Vials rise out of an oven, through its lid, to a needle. We need the lining of that passage; glass must never meet a metal edge.

Heights are from the top of the oven's closing plate. The plate is 4 mm thick. The lid's underside is at +22, its top at +25, and a heater block at 250 °C begins at +31.5. Plate and lid each have a 30.2 mm hole on the axis. Between them lies an insulating pad with a 35.5 mm hole. Vial caps travel past at −10.5.

The vials are 23 mm across. A round needle guide, 24.4 mm in diameter, comes down inside the passage to +26.5 and must slide freely. Above +31.5 it is 26.85 mm across, and a spring presses this shoulder onto the lining's upper end with 13 N. The oven side reaches 240 °C. The part should stay put once plate and lid are screwed together. 500 a year.

Glass sliding past at 240 °C calls for something soft, slippery and heat-proof: PTFE, turned from bar.

The bore is 25 mm, 1 mm clear of the vial on each side and 0.3 of the guide, with a 0.5 mm lead-in at its lower end and a square rim at its upper. The middle is 35 mm in diameter and 22 long. Its shoulders are trapped between plate and lid, so no fastener is needed. The 30 mm ends locate in the two holes. The upper end reaches the heater block, so the passage has no gap; the lower one stops at −7, 3.5 mm above the passing caps.

The weak point is growth. Over 220 K, 30 mm of PTFE grows about 30 × 220 × 0.00017 = 1.1 mm, more than the 0.2 mm clearance. The hot material yields, and the vial has room, but the guide's freedom must be tested hot, and again after cooling: a ring that has yielded shrinks by up to 1.1 − 0.2 = 0.9 mm, and the guide has 0.6. At 250 °C PTFE is also near its limit of about 260.

The upper rim is square because the guide's shoulder sits on it. A 0.5 mm lead-in there would open the bore to 26 mm and leave the shoulder a ring (26.85 − 26) / 2 = 0.4 mm wide. Hot, that rim would grow by 26 × 220 × 0.00017 = 1.0 mm, and the ring would be gone. The square rim's 25 mm grow to 25.9, and (26.85 − 25.9) / 2 = 0.5 mm of seat remains. The lead-in that the guide needs as it comes down is on its own lower edge.

The model, in FreeCAD:

```python
"""Probe port bush. Z points up; the brief's zero, the top of the closing plate, is at z = 344.5 (PAD_Z)."""

import FreeCAD as App
import Part
from FreeCAD import Vector

SHEET = 1.5
BREAK = 0.5  # lead-in chamfer of this bush; turned pieces usually have 0.4
PAN_Z = 368
PAN_UNDER = PAN_Z - SHEET
PAD_Z, LID_PLATE_Z = 344.5, 340.5  # top and underside of the oven's closing plate
BUSH_NOSE, BUSH_BODY = 30, 35
PORT_D = 25
BLOCK_Z = (376, 436)

foot = LID_PLATE_Z - 3
top = BLOCK_Z[0]

# Half section as (radius, height)
points = [
    (PORT_D / 2 + BREAK, foot),
    (BUSH_NOSE / 2 - BREAK, foot),
    (BUSH_NOSE / 2, foot + BREAK),
    (BUSH_NOSE / 2, PAD_Z),
    (BUSH_BODY / 2, PAD_Z),
    (BUSH_BODY / 2, PAN_UNDER),
    (BUSH_NOSE / 2, PAN_UNDER),
    (BUSH_NOSE / 2, top - BREAK),
    (BUSH_NOSE / 2 - BREAK, top),
    (PORT_D / 2, top),  # the bore's upper rim stays square, as the needle guide's seat
    (PORT_D / 2, foot + BREAK),
]
profile = Part.Face(Part.makePolygon([Vector(r, 0, z) for r, z in points + points[:1]]))

result = profile.revolve(Vector(0, 0, 0), Vector(0, 0, 1), 360)
Part.show(result)
```
